This piece closes the bottom of a hydraulic lifting cylinder and forms the eye on which the cylinder stands.

From the eye's pin axis:
- The pin is 18.9 mm across and sits between two lugs 50.8 mm apart, which reach 22 mm from the axis above, below and in front. A mast stands 37 mm behind the axis, and the cylinder leans about 20 degrees forward, away from it, and swings by about 2 degrees.
- The barrel is steel tube, 52 mm outside and 44 mm inside. Its lower end is 36 mm above the axis.
- The 38.1 mm rod must come to rest on this piece 44 mm above the axis; this is the lift's lower stop.

Oil reaches 205 bar, and the rod then pushes with 23.4 kN. At full stroke the barrel's upper end stops the rod and takes that push. The joint to the barrel must be tight for life. Volume is 200 a year.

One solid piece avoids a welded eye in the load path. I turn it from 52 mm round bar in S355, which welds well to the barrel.

The top is a spigot, 43.6 mm across and 8 mm long. It centres the barrel with 0.4 mm of play, and its end face is the rod's stop, 44 mm above the pin. Below it, a full 52 mm disc, 8 mm thick, meets the barrel's end flush, so one weld round the outside joins and seals them. At full stroke that weld carries all the oil's push: 1,521 mm² × 20.5 MPa = 31 kN. The disc's upper edge is therefore bevelled 3 mm at 45 degrees, which gives the weld a groove against the barrel's plain end and leaves 1 mm of the 4 mm wall to seat on the disc. A weld that fills the groove is stressed to 31 kN / (π × 49 mm × 3 mm) = 67 MPa. In a 0.5 mm chamfer, like that on the other edges, it would reach 31 kN / (π × 51.5 mm × 0.5 mm) = 383 MPa, more than S355's yield strength.

The lower 50 mm is milled to 40 × 46 mm. The 46 mm runs along the pin and leaves 2.4 mm to each lug. Its lowest corners pass within 30 mm of the pin's axis, clear of the mast.

The hole is reamed to 19 mm. Bearing pressure is 23.4 kN / (19 × 46) = 27 MPa.

CAD program (FreeCAD, mm):

```python
"""Barrel base. z = 0 is its lowest face; the pin's axis runs along y at z = 22."""

import FreeCAD as App
import Part
from FreeCAD import Vector

PIN_HOLE = 19
BARREL_D = 52
EYE_W = 40
EYE_D = 46
EYE_BELOW = 22
EYE_ABOVE = 28
BASE_T = 8
SPIGOT_D = 43.6
CHAMFER = 0.5
WELD_GROOVE = 3  # bevel at 45 degrees, filled by the weld to the barrel


def edges_at(shape, z):
    return [e for e in shape.Edges if abs(e.CenterOfMass.z - z) < 1e-6]


base_top = EYE_BELOW + EYE_ABOVE + BASE_T
base = Part.makeCylinder(BARREL_D / 2, base_top)
base = base.makeChamfer(WELD_GROOVE, edges_at(base, base_top))
base = base.makeChamfer(CHAMFER, edges_at(base, 0))

spigot = Part.makeCylinder(SPIGOT_D / 2, BASE_T, Vector(0, 0, base_top))
spigot = spigot.makeChamfer(CHAMFER, edges_at(spigot, base_top + BASE_T))
base = base.fuse(spigot)

eye = Part.makeBox(
    EYE_W, EYE_D, EYE_BELOW + EYE_ABOVE, Vector(-EYE_W / 2, -EYE_D / 2, 0)
)
around_eye = Part.makeCylinder(BARREL_D, EYE_BELOW + EYE_ABOVE).cut(eye)
pin_hole = Part.makeCylinder(
    PIN_HOLE / 2, 2 * EYE_D, Vector(0, -EYE_D, EYE_BELOW), Vector(0, 1, 0)
)

result = base.cut(around_eye).cut(pin_hole)
Part.show(result)
```
